Fixed to a gear's flange in a robot arm's elbow, this piece pushes a sliding stop so that the forearm halts 178° either side of straight, and takes the drive's full 43 N m. Seen from the gear's axis and the flange's face, a 4 mm hardened pin stands 8 mm out at 37 mm radius, with M3 screw holes at the same radius 15° to each side; the gear's body fills the inside to 32 mm radius, the turning forearm starts at 40.5 mm, and the slider's body passes 9.5 mm up. The slider's horn is 16° wide, spans radii 33 to 38.3 mm, reaches down to 4 mm above the face, rests opposite the pin when the forearm is straight, and can be pushed 32° each way; the space is greased and dry, and 200 are needed a year.

The angle comes first. The horn sits 180° away, is 8° wide to each side and moves 32°, so a stop at 178° needs a lug that reaches 180 + 32 - 8 - 178 = 26° to each side.

At the horn's mean radius, 43 N m gives 43 / 0.0357 = 1200 N. The 4 mm pin takes it in shear at 1200 / 12.6 = 95 MPa. The lug is milled from C45 bar, because the horn strikes its narrow ends.

It spans radii 32.3 to 39.9 mm, clear of the gear's body and the forearm. At 8.5 mm high it overlaps the horn by 4.5 mm and passes 1 mm under the slider.

The screw heads sit in notches 6.5 mm wide, on 5 mm of steel, so they stay below the top. At least 2.9 mm of full-height steel remains at each end to take the blow. The pin's hole is reamed for a close slip fit.

The model, in build123d:

```python
"""J4 stop lug."""

import math
from build123d import *

def polar(r, angle, centre=(0, 0)):
    return centre[0] + r * math.cos(math.radians(angle)), centre[1] + r * math.sin(math.radians(angle))


def both(*points):
    """The points and their images across X."""
    return [(x, side * y) for x, y in points for side in (1, -1)]


SCREW = {2.5: (0.45, 2.9, 5, 4.5, 2), 3: (0.5, 3.4, 6, 5.5, 2.5), 4: (0.7, 4.5, 7.5, 7, 3), 5: (0.8, 5.5, 10, 8.5, 4), 6: (1, 6.6, 11, 10, 5), 8: (1.25, 9, 15, 13, 6)}
PIN = {"Long stop pin": (6, 24), "Short stop pin": (8, 22), "J4 stop pin": (4, 20), "Pivot pin": (6, 20), "Clocking pin": (4, 10)}  # hardened
FIT = 0.02
UNIT = {
    17: dict(od=84, flange=7, pcd=74, m=3, body=64, depth=28.5, out=20, end=35.5, bore=19, shaft=24, out_d=54, out_pcd=40, out_n=12, out_m=3, in_d=32, in_pcd=25.5, teeth=45, ratio=80, rated=22, grams=(680, 200, 100)),
    20: dict(od=95, flange=8, pcd=84, m=3, body=74, depth=25.5, out=19, end=31.5, bore=21, shaft=26, out_d=62, out_pcd=46, out_n=8, out_m=4, in_d=34, in_pcd=27.5, teeth=48, ratio=100, rated=40, grams=(938, 276, 120)),
    25: dict(od=115, flange=9, pcd=102, m=4, body=90, depth=27.5, out=21, end=33.5, bore=29, shaft=35, out_d=76, out_pcd=57, out_n=12, out_m=4, in_d=42, in_pcd=35.5, teeth=60, ratio=100, rated=67, grams=(1428, 420, 200)),
}
FLANGE_PIN = -15
J4_STOP_R = UNIT[17]["pcd"] / 2
LUG_R, LUG_HALF, LUG_H, LUG_SEAT, LUG_NOTCH = (32.3, 39.9), 26, 8.5, 5, 6.5
LUG_SCREWS = both(polar(J4_STOP_R, FLANGE_PIN))


def discs(points, d):
    with BuildSketch() as sketch:
        with Locations(*[p[:2] for p in points]):
            Circle(d / 2)
    return sketch.sketch


def field(x0, x1, y0, y1, r=0, angle=0, centre=(0, 0)):
    """A rectangle with round corners, swung about a centre."""
    with BuildSketch() as sketch:
        with Locations(Pos(*centre[:2]) * Rot(0, 0, angle) * Pos((x0 + x1) / 2, (y0 + y1) / 2)):
            RectangleRounded(x1 - x0, y1 - y0, r) if r else Rectangle(x1 - x0, y1 - y0)
    return sketch.sketch


def figure(points):
    with BuildSketch() as sketch:
        Polygon(*points, align=None)
    return sketch.sketch


def sector(inner, outer, half):
    """The part of a ring that lies within half degrees of X."""
    return (discs([(0, 0)], 2 * outer) - discs([(0, 0)], 2 * inner)) & figure([(0, 0), *both(polar(2 * outer, -half))])


def slab(sketch, z0, z1, mode=Mode.ADD, on=Plane.XY):
    extrude(on.offset(z0) * sketch, amount=z1 - z0, dir=on.z_dir, mode=mode)


def pocket(sketch, z0, z1, on=Plane.XY):
    slab(sketch, z0, z1, Mode.SUBTRACT, on)


def drill(points, z0, z1, d, on=Plane.XY):
    pocket(discs(points, d), z0, z1, on)


def clear(points, z0, z1, m, seat=None, on=Plane.XY):
    """Clearance holes, counterbored from z0 to the seat."""
    drill(points, z0, z1, SCREW[m][1], on)
    if seat is not None:
        drill(points, z0, seat, SCREW[m][2], on)


with BuildPart() as lug:
    slab(sector(*LUG_R, LUG_HALF), 0, LUG_H)
    for side in (1, -1):
        pocket(field(0, 2 * J4_STOP_R, -LUG_NOTCH / 2, LUG_NOTCH / 2, 0, side * FLANGE_PIN), LUG_SEAT, LUG_H)
    clear(LUG_SCREWS, 0, LUG_SEAT, UNIT[17]["m"])
    drill([(J4_STOP_R, 0)], 0, LUG_H, PIN["J4 stop pin"][0] + FIT)

result = lug.part
```
